- Carries a rover foot's winch servo and three gripping carriages; 15 a year, dry indoor use.
- Datum: foot's axis; z = 0 at the lower ends of three M4 posts, at radius 46 and 0°, 120°, 240°.
- Servo, output down on the axis: case 40.4 × 20 from x = −10.1 to 30.3. Its ears rest at z = 4, with holes at x = −14.65 and 34.85, y = ±5. Its spool begins at z = −5.6.
- Carriages at 60°, 180° and 300°: 16 wide. Each needs a 3 mm pivot screw at radius 52, z = 42, and a stop screw at radius 52, z = 6. Each slides 12 and swings 8° inward.
- A return spring, 9 in diameter, presses up at radius 37, z = 37, and swings along.
- A sole below: screws at radius 18.5, ±115°.
- Loads: 22 N from the sole, 13 N at each pivot, winch 4.4 N m at stall.

The carriages hang from pivots 42 mm above the plate that holds the winch, so the frame needs three towers on one base. In this number it is one PETG print, upright on its base.

The base is 4 mm thick, with an arm to each post. The servo drops through a window with 0.25 mm all round, and its ears lie on pads 4 mm high. These give the ear screws 8 mm of plastic.

Each tower has two cheeks of 3.5 mm, 16.8 mm apart, so a carriage has 0.4 mm on each side. Pivot and stop screw pass through both cheeks and are held at both ends. A rib joins the cheeks above the spring and carries a peg that centres it. The peg hangs 2.5 mm below the rib and would start in mid-air, so each tower is printed with support between its cheeks, from the bed up. A screw also ties one cheek to the rib.

The tower's inner wall is cut open 10 mm wide, since the spring swings through it. Gussets 14 mm high root the cheeks in the base.

The part in build123d (millimetres):

```python
"""Claw frame. The brief's datum, at the posts' lower ends, is z = -72 here."""

import math
from build123d import *

def polar(radius, angle):
    return radius * math.cos(math.radians(angle)), radius * math.sin(math.radians(angle))


M3 = 3
M3_CLOSE = 3.2
M4_FREE = 4.5
PILOT = {2.2: 1.9, 2.9: 2.5, 3.5: 3}  # thread-forming screws in printed plastic
SERVO_L = 40.4
SERVO_W = 20
SERVO_AX = 10.1
SERVO_MID = SERVO_AX - SERVO_L / 2
EAR_PITCH = 49.5
EAR_ACROSS = 10
EAR_HOLES = [(SERVO_MID + x * EAR_PITCH / 2, y * EAR_ACROSS / 2) for x in (-1, 1) for y in (-1, 1)]
SERVO_PLAY = 0.25
PLATE = 2
CRADLE_L = 57
POST_R = 46
POST_L = 70
FRAME_TOP, FRAME_T, FRAME_R, WINCH_PAD = -PLATE - POST_L, 4, 27, 4
FRAME_BOTTOM = FRAME_TOP - FRAME_T
TOWER_IN, TOWER_OUT, TOWER_TOP, TOWER_GAP, TOWER_T, TOWER_WALL = 30, 58, -21, 16.8, 3.5, 3
PIVOT, TIE, STOP_PIN, TOWER_SLOT = (52, -30), (36, -30), (52, -66), (41, -44, 7, 20)
RETURN_X = 37
RETURN_TOP = -35
RETURN_D = 9
RETURN_WIRE = 0.6
SPRING_PLAY = 0.3
RETURN_PEG = RETURN_D / 2 - RETURN_WIRE - SPRING_PLAY
SOLE_SCREW_R = 18.5
SOLE_SCREW_AT = (115, -115)
UP = (Align.CENTER, Align.CENTER, Align.MIN)
DOWN = (Align.CENTER, Align.CENTER, Align.MAX)


def level(z):
    return Plane.XY.offset(z)


def side_view(y):
    """Sketch plane with x outward and z up; it extrudes toward -y."""
    return Plane.XZ.offset(-y)


POST_ANGLES = (0, 120, 240)


def claw_tower():
    """Two slotted cheeks and the rib that the return spring bears on; it stands on +x."""
    half, middle = TOWER_GAP / 2 + TOWER_T, (TOWER_IN + TOWER_OUT) / 2
    with BuildPart(mode=Mode.PRIVATE) as tower:
        with BuildSketch(side_view(half)) as cheek:
            with Locations((middle, FRAME_BOTTOM)):
                Rectangle(TOWER_OUT - TOWER_IN, TOWER_TOP - FRAME_BOTTOM, align=(Align.CENTER, Align.MIN))
            fillet(cheek.vertices().group_by(Axis.Y)[-1], 6)
            with Locations(TOWER_SLOT[:2]):
                RectangleRounded(*TOWER_SLOT[2:], 1, mode=Mode.SUBTRACT)
        extrude(amount=2 * half)
        with Locations((TOWER_IN + TOWER_WALL, 0, FRAME_BOTTOM)):
            Box(TOWER_OUT, TOWER_GAP, POST_L, align=(Align.MIN, Align.CENTER, Align.MIN), mode=Mode.SUBTRACT)
        with Locations((TOWER_IN, 0, FRAME_TOP)):  # the spring and its ledge swing through the wall
            Box(2 * TOWER_WALL, RETURN_D + 1, RETURN_TOP - FRAME_TOP, align=UP, mode=Mode.SUBTRACT)
        with BuildSketch(side_view(half), side_view(TOWER_T - half)):  # gussets onto the frame
            with Locations((TOWER_IN, FRAME_TOP)):
                Polygon((-9, 0), (0, 0), (0, 14), align=None)
        extrude(amount=TOWER_T)
        with BuildSketch(side_view(half)):  # a rib between the cheeks takes the tie screw
            with Locations((TOWER_IN, RETURN_TOP)):
                Rectangle(RETURN_X + RETURN_D / 2 - TOWER_IN, TIE[1] + M3 - RETURN_TOP, align=Align.MIN)
        extrude(amount=2 * half)
        with Locations((RETURN_X, 0, RETURN_TOP)):
            Cone(RETURN_PEG - 1, RETURN_PEG, 2.5, align=DOWN)  # centres the return spring
        with BuildSketch(side_view(half)):
            with Locations(PIVOT, STOP_PIN):
                Circle(M3_CLOSE / 2)
            with Locations(TIE):
                Circle(PILOT[2.9] / 2)
        extrude(amount=2 * half, mode=Mode.SUBTRACT)
        with BuildSketch(side_view(half)):
            with Locations(TIE):
                Circle(M3_CLOSE / 2)
        extrude(amount=TOWER_T, mode=Mode.SUBTRACT)
    return tower.part


tower = claw_tower()
with BuildPart() as frame:
    with BuildSketch(level(FRAME_BOTTOM)):
        Circle(FRAME_R)
        with PolarLocations(POST_R / 2, 3):
            SlotCenterToCenter(POST_R, 14)
        with PolarLocations(TOWER_IN / 2 + 1, 3, 60):
            Rectangle(TOWER_IN + 2, TOWER_GAP + 2 * TOWER_T)
        with Locations((-SERVO_MID, 0)):
            RectangleRounded(CRADLE_L, SERVO_W + 8, 3)
    extrude(amount=FRAME_T)
    with BuildSketch(level(FRAME_TOP)):  # pads under the winch servo's ears
        with Locations((-SERVO_MID, 0)):
            RectangleRounded(CRADLE_L, SERVO_W - 2, 2)
    extrude(amount=WINCH_PAD)
    with Locations((-SERVO_MID, 0, FRAME_BOTTOM)):
        Box(SERVO_L + 2 * SERVO_PLAY, SERVO_W + 2 * SERVO_PLAY, FRAME_T + WINCH_PAD, align=UP, mode=Mode.SUBTRACT)
    with PolarLocations(0, 3, 60):
        add(tower)
    with Locations(*[(-x, y, FRAME_TOP + WINCH_PAD) for x, y in EAR_HOLES]):
        Hole(PILOT[3.5] / 2, FRAME_T + WINCH_PAD)
    with Locations(*[(*polar(POST_R, a), FRAME_TOP) for a in POST_ANGLES]):
        Hole(M4_FREE / 2, FRAME_T)
    with Locations(*[(*polar(SOLE_SCREW_R, a), FRAME_TOP) for a in SOLE_SCREW_AT]):
        Hole(M3_CLOSE / 2, FRAME_T)

result = frame.part
```
